A sink tap stands on a bench and is held by a hollow threaded piece that passes a 35 mm hole. Measured down from the tap body's foot, the bench top is at 5 mm; the bench is 1 to 30 mm thick, with a 2 mm gasket, a 1.5 mm washer and a nut below it, the nut having 32 mm of M34x1.5 thread. The body's socket has the same thread for 15 mm above the foot, then a plain 32.5 mm bore to a flat floor at 19 mm. Two supply tails, each up to 14 mm across and 14.5 mm apart between centres, run up through the piece. It carries 18 N·m of bending, must be driven home from its lower end, and 3,000 are needed a year.

The tails decide the bore: each reaches 7.25 + 7 = 14.25 mm from the centre, so I bore 29 mm. That leaves about 1.6 mm of wall under the M34x1.5 thread, where 18 N·m gives 18,000 / 1,106 = 16 MPa, which is little for brass.

I turn it from C360 bar, 85 mm long. The top 6.5 mm is a plain 32 mm nose that enters the 32.5 mm bore and stops on the socket's floor, so the thread tightens against a firm face and not on its own run-out. With 19 mm in the body, 66 mm hangs below the foot. The 5 mm down to the bench top, the thickest bench, gasket and washer take 38.5 mm, which leaves about 27 mm for the nut.

A hexagon wouldn't pass the bench hole or the nut. Two slots, 4 mm wide and 3 mm deep, are milled across the lower mouth for a flat key instead.

CAD program (FreeCAD, mm):

```python
"""Shank. Z = 0 is its lower end, and Z points up; the tap body's foot comes at Z = 66."""

import FreeCAD as App
import Part
from FreeCAD import Vector

M34_D = 34
EDGE = 0.3  # broken edges
BODY_D = 38
SHANK_L = 85
SHANK_BORE = 29
SHANK_NOSE = 6.5
KEY_W, KEY_DEPTH = 4, 3  # slots for a key in the shank's mouth


def make_shank():
    r = M34_D / 2
    bore_r = SHANK_BORE / 2
    shoulder = SHANK_L - SHANK_NOSE
    points = [
        (bore_r + EDGE, 0),
        (r - 1, 0),
        (r, 1),
        (r, shoulder - 1),
        (r - 1, shoulder),
        (r - 1, SHANK_L),
        (bore_r + EDGE, SHANK_L),
        (bore_r, SHANK_L - EDGE),
        (bore_r, EDGE),
    ]
    profile = Part.makePolygon([Vector(x, 0, z) for x, z in points + points[:1]])
    shank = Part.Face(profile).revolve(Vector(0, 0, 0), Vector(0, 0, 1), 360)
    slots = Part.makeBox(
        BODY_D, KEY_W, 2 * KEY_DEPTH, Vector(-BODY_D / 2, -KEY_W / 2, -KEY_DEPTH)
    )
    return shank.cut(slots)


result = make_shank()
Part.show(result)
```
